Two identical fingers, half a turn apart about a gripper's axis, spread inside a paper cup to lift it. Take the axis and the mounting plane as datum, with x outward and the jaws in the holding position: each finger screws up against spacers at x = 14 and 32, y = 10.8, over M3 threads; the cup's rim is 52 mm below the plane, and a rubber pad 14 x 10 x 1.5 mm must bear on its wall at x = 35, about 73 mm down. Beside the threads, at x = -12 and 12, y = 17.7, the heads of the gripper cover's screws, 5.5 mm across, reach 2.6 mm below the plane, and the finger must pass them too. To enter the cup both fingers move inward by 28 mm and must pass each other without touching, the drive can push with 90 N a jaw if its current limit fails, and two are needed a year.

The pad's place gives the blade: its outer face is at x = 33.5, and it reaches 80 mm down, so the pad's middle lies at 73. I make the blade 5 mm thick and 10 mm wide, like the pad.

The screws are off to one side at y = 10.8, so a foot 27 x 8.5 x 12 mm carries them and joins the blade at its top. Moved in by 28 mm, the blades stand 1 mm apart. Each foot starts at y = 6 and passes the other blade, which ends at 5, with another 1 mm. Its far side, at 14.5, passes the cover's screw heads, which begin at 14.95, with 0.45 mm.

The weak section is just under the foot, 61 mm above the pad's middle. There 90 x 61 = 5,490 N mm on 10 x 5² / 6 = 41.7 mm³ gives 132 MPa, about half of what 6061-T6 yields at. At the newton or less that a paper cup needs it hardly bends.

Foot and blade are milled from one block in two set-ups, so no joint can work loose, then drilled 3.4 mm and anodised.

CAD program (CadQuery, mm):

```python
"""Finger. z = 0 is the arm's tool face, so the mounting plane lies at z = -109.4."""

import cadquery as cq

CLEAR = {2: 2.4, 3: 3.4, 4: 4.5, 5: 5.5, 6: 6.6, 8: 9, 10: 11}  # ISO 273, medium
GRIP_END = -87
HEAD_H = 18
FINGER_T, FINGER_W, FINGER_L, FINGER_X, FINGER_LANE, SPACER_L = 5, 10, 80, 28.5, 10.8, 4.4
FINGER_FOOT = dict(x=(9, 36), y=(6, 14.5), h=12)  # the two feet pass each other
FINGER_SCREWS = (14, 32)
HEAD_END = GRIP_END - HEAD_H


def block(x, y, z):
    """A box between two values of each coordinate."""
    return cq.Workplane("XY", origin=(x[0], y[0], z[0])).box(
        x[1] - x[0], y[1] - y[0], z[1] - z[0], centered=False
    )


FINGER_TOP = HEAD_END - SPACER_L

blade, foot = (FINGER_X, FINGER_X + FINGER_T), (FINGER_TOP - FINGER_FOOT["h"], FINGER_TOP)
screw_holes = (
    cq.Workplane("XY", origin=(0, 0, FINGER_TOP))
    .pushPoints([(x, FINGER_LANE) for x in FINGER_SCREWS])
    .circle(CLEAR[3] / 2)
    .extrude(-FINGER_FOOT["h"])
)

result = (
    block(blade, (-FINGER_W / 2, FINGER_W / 2), (FINGER_TOP - FINGER_L, FINGER_TOP))
    .union(block(blade, (0, FINGER_LANE), foot))
    .union(block(FINGER_FOOT["x"], FINGER_FOOT["y"], foot))
    .cut(screw_holes)
)
```
